The arm of a bomb disposal robot slews on a bearing that stands on the deck. Design the gear that turns it from below. Datum: slew axis and the bearing's underside, z up.

- Bearing inner ring: bore 90 mm, twelve M8 threads on a 112 mm circle.
- Deck: 12 mm thick, under the bearing, with a 158 mm opening.
- Pinion: module 3, 17 teeth, 20°, axis 127.5 mm aft, from z −45 to −15.
- Torque: 270 N m, 400 N m at peak, 90° each way.
- Two travel stops hang from the gear on M8 screws, 88 mm from the axis, at 128° on either side of the pinion.
- A cable rises through the middle; keep 60 mm open.
- Greased, inside a closed hull.
- One per robot, 20 a year.

A 127.5 mm centre distance with 17 teeth of module 3 fixes 68 teeth, a 4:1 step. The gear is turned from 42CrMo4 and hobbed. Peak tooth force is 400 / 0.102 = 3.9 kN, carried on a 25 mm face.

The teeth sit from z −43 to −18, inside the pinion's length and 6 mm below the deck. A 136 mm neck rises through the 158 mm opening with 11 mm to spare all round. It is also far smaller than the tooth roots, so the hob runs out freely. On top, a spigot of 89.96 mm, 4 mm high, centres the gear in the bearing.

From below, a recess 156 mm wide and 14 mm deep hides the twelve screw heads and saves weight. The rim left around it is about 20 mm wide and takes the two M8 threads for the stops. The central bore is 70 mm.

The part in CadQuery (millimetres):

```python
"""Slew gear. X points aft, toward the pinion; the bearing's underside, the brief's z 0, lies here at z 383 (DECK_Z)."""

import math
import cadquery as cq


def polar(r, angle, centre=(0, 0)):
    return centre[0] + r * math.cos(math.radians(angle)), centre[1] + r * math.sin(math.radians(angle))


def ring(r, count, start=0, centre=(0, 0)):
    return [polar(r, start + 360 * k / count, centre) for k in range(count)]


PITCH = {3: 0.5, 4: 0.7, 5: 0.8, 6: 1, 8: 1.25, 10: 1.5, 12: 1.75}
CLEAR = {3: 3.4, 4: 4.5, 5: 5.5, 6: 6.6, 8: 9, 10: 11, 12: 13.5}
RUN = 0.04  # taken off a shaft that runs or slides in its hole
LEAD_IN = 0.5
DECK_Z = 383
SLEW_INNER = ring(56, 12, 15)
SLEW_MODULE = 3
SLEW_TEETH = 68
SLEW_GEAR_Z = (340, 365)
SLEW_BACKLASH = 0.25
SLEW_STOPS = [polar(88, 128), polar(88, -128)]


def cylinders(d, z0, z1, centres=((0, 0),)):
    return cq.Workplane("XY", origin=(0, 0, z0)).pushPoints(centres).circle(d / 2).extrude(z1 - z0)


def stepped(z, steps, lead=-LEAD_IN):
    """A shaft or a bore from z upward in steps of (diameter, end), with a lead-in at both ends."""
    points = []
    for d, end in steps:
        points += [(d / 2, z), (d / 2, end)]
        z = end
    edge = abs(lead)
    (r0, z0), (r1, z1) = points[0], points[-1]
    profile = [(0, z0), (r0 + lead, z0), (r0, z0 + edge), *points[1:-1], (r1, z1 - edge), (r1 + lead, z1), (0, z1)]
    return cq.Workplane("XZ").polyline(profile).close().revolve(360, (0, 0), (0, 1))


def bored(z, steps):
    return stepped(z, steps, LEAD_IN)


def tapped(body, centres, z, m, depth):
    """Blind threads, with the tap drill three pitches deeper."""
    body = body.cut(cylinders(m, z, z + depth, centres))
    return body.cut(cylinders(m - PITCH[m], z, z + depth + 3 * PITCH[m], centres))


def teeth(module, count, z0, z1, backlash=0.0):
    """Involute teeth of 20 degrees, one of them on +X."""
    pitch, angle = module * count / 2, math.radians(20)
    base, root, tip = pitch * math.cos(angle), pitch - 1.25 * module, pitch + module

    def half(r):
        a = math.acos(min(base / r, 1))
        return math.degrees((math.pi * module / 2 - backlash) / (2 * pitch) + math.tan(angle) - angle - math.tan(a) + a)

    radii = [root + (tip - root) * f for f in (0, 0.1, 0.3, 0.65, 1)]
    step = 360 / count
    profile = cq.Workplane("XY", origin=(0, 0, z0)).moveTo(*polar(root, -half(root)))
    for k in range(count):
        mid = k * step
        rise, fall = [[polar(r, mid + s * half(r)) for r in radii] for s in (-1, 1)]
        profile = (
            profile.threePointArc(rise[1], rise[2])
            .threePointArc(rise[3], rise[4])
            .threePointArc(polar(tip, mid), fall[4])
            .threePointArc(fall[3], fall[2])
            .threePointArc(fall[1], fall[0])
            .threePointArc(polar(root, mid + step / 2), polar(root, mid + step - half(root)))
        )
    return profile.close().extrude(z1 - z0)


def make_slew_gear():
    z0, z1 = SLEW_GEAR_Z
    gear = teeth(SLEW_MODULE, SLEW_TEETH, z0, z1, SLEW_BACKLASH)
    gear = gear.union(stepped(z1 - 1, [(136, DECK_Z), (90 - RUN, DECK_Z + 4)]))
    gear = gear.cut(cylinders(156, z0, z0 + 14))
    gear = tapped(gear, SLEW_STOPS, z0, 8, 15)
    gear = gear.cut(bored(z0 + 14, [(70, DECK_Z + 4)]))
    return gear.cut(cylinders(CLEAR[8], z0, DECK_Z, SLEW_INNER))


result = make_slew_gear()
```
